Four supports carry a removable payload frame inside a robot's hull. Each takes one corner of the frame down to the tub's side wall. Distances across are from the robot's centre plane; heights are above the fender's top.

- Below: a 1.2 mm steel fender, lying on a wall at 302.5 to 305 mm. Only the wall can take the load.
- Above: the frame's 25 mm square beam, underside at 199 mm, held by an M6 screw from above at 231 mm across. The beam runs on to the opposite support.
- The frame lifts out through a hatch, so its seat has to lie inboard of the wall.
- Roof underside: 208 mm high.
- An equipment tray lies on the fender out to 299 mm and must slide in underneath, with boxes 40 mm high out to 270 mm.
- Load: 490 N downward, at 2 g.
- Needed: 160 a year.

The seat lies 73 mm inboard of the wall that must carry it, so the part is a leaning bracket. The sideways thrust, 490 × 73 / 199 = 180 N, passes along the beam to the opposite support.

It is one piece of 1.5 mm DC01, laser-cut with three 28 mm flanges. The foot runs from the wall's inner face out to 375 mm and is welded to the fender. The web is about 73 mm wide there; even without help from the beam, the load bends it to only about 40 MPa. It narrows to a 46 mm seat at the top, with a pressed-in M6 nut because nobody can hold a loose one.

The inner edge is the one in compression, so a long flange stiffens it against buckling. That flange turns the opposite way from the other two and is bent first. The edge starts 16 mm above the fender and slopes inward, which leaves the tray its way in.

The model, in CadQuery:

```python
"""Bearer rib."""

import math
import cadquery as cq

CLINCH = {5: (6.4, 8.7, 2), 6: (8.7, 11, 4)}  # self-clinching nuts: hole, body, height
STANDOFF = (7.1, 18)  # self-clinching standoffs M5: hole, length
SKIN = 1.5
ROOF_Z = 698
RIB_FLANGE = 28
COVER_RISE = STANDOFF[1] - SKIN  # from the sheet's face to the cover's underside
BEARER = 25
BEARER_SCREW_X = 231
BEARER_PAD_GAP = 2.5
BEARER_RIB_X, BEARER_RIB_TOE_X = (216, 262), 375  # its seat, and the outer end of its foot
TUB_X = 305
TUB_WALL = 2.5
TUB_Z = 490
TUB_IN = TUB_X - TUB_WALL
FENDER_T = 1.2
FENDER_Z = TUB_Z + FENDER_T
BEND = 2 * SKIN  # outer bend radius; the inner one is one thickness


def flange(origin, x_dir, normal, reach, length, bend_length):
    """A flange with its bend. The origin lies on the bend's axis, x_dir points to the free edge
    and normal runs along the bend."""
    plane = cq.Plane(origin=origin, xDir=x_dir, normal=normal)
    c = math.sqrt(0.5)
    bend = (
        cq.Workplane(plane)
        .moveTo(0, SKIN)
        .threePointArc((-SKIN * c, SKIN * c), (-SKIN, 0))
        .lineTo(-BEND, 0)
        .threePointArc((-BEND * c, BEND * c), (0, BEND))
        .close()
        .extrude(bend_length)
    )
    flat = (
        cq.Workplane(plane)
        .polyline([(0, SKIN), (reach, SKIN), (reach, BEND), (0, BEND)])
        .close()
        .extrude(length)
    )
    return bend.union(flat)


DECK_Z = ROOF_Z + 2 * SKIN
COVER_Z = DECK_Z + COVER_RISE
BEARER_Z = COVER_Z - BEARER_PAD_GAP - BEARER  # underside of the payload frame


def make_bearer_rib():
    """Leans in from the tub's wall and carries one corner of the payload frame. Its screw lies on x = BEARER_SCREW_X, y = 0.
    x = 0 is the robot's centre plane and z = 0 the ground; the fender's top lies at z = FENDER_Z."""
    inner, outer = BEARER_RIB_X
    web_y = -RIB_FLANGE / 2
    throat_top, throat_bottom = BEARER_Z - 16, FENDER_Z + 16
    run, drop = TUB_IN - inner, throat_top - throat_bottom
    slope = math.hypot(run, drop)
    rise = SKIN * slope / run  # the throat's bend starts this far above its sharp edge

    web = (
        cq.Workplane("XZ", origin=(0, web_y, 0))
        .polyline([
            (TUB_IN, FENDER_Z + BEND),
            (BEARER_RIB_TOE_X, FENDER_Z + BEND),
            (BEARER_RIB_TOE_X, FENDER_Z + 20),
            (outer, BEARER_Z - 10),
            (outer, BEARER_Z - BEND),
            (inner, BEARER_Z - BEND),
            (inner, throat_top + rise),
            (TUB_IN, throat_bottom + rise),
        ])
        .close()
        .extrude(-SKIN)
    )
    foot_length, seat_length = BEARER_RIB_TOE_X - TUB_IN, outer - inner
    foot = flange(
        (BEARER_RIB_TOE_X, web_y + BEND, FENDER_Z + BEND), (0, 1, 0), (-1, 0, 0),
        RIB_FLANGE - BEND, foot_length, foot_length,
    )
    seat = flange(
        (inner, web_y + BEND, BEARER_Z - BEND), (0, 1, 0), (1, 0, 0),
        RIB_FLANGE - BEND, seat_length, seat_length,
    )
    throat = flange(
        (inner + SKIN * drop / slope, web_y - SKIN, throat_top + SKIN * run / slope),
        (0, -1, 0), (run, 0, -drop),
        RIB_FLANGE - SKIN, slope, slope - SKIN * drop / run,
    )
    screw_hole = (
        cq.Workplane("XY", origin=(BEARER_SCREW_X, 0, BEARER_Z))
        .circle(CLINCH[6][0] / 2)
        .extrude(-2 * SKIN)
    )
    return web.union(foot).union(seat).union(throat).cut(screw_hole)


result = make_bearer_rib()
```
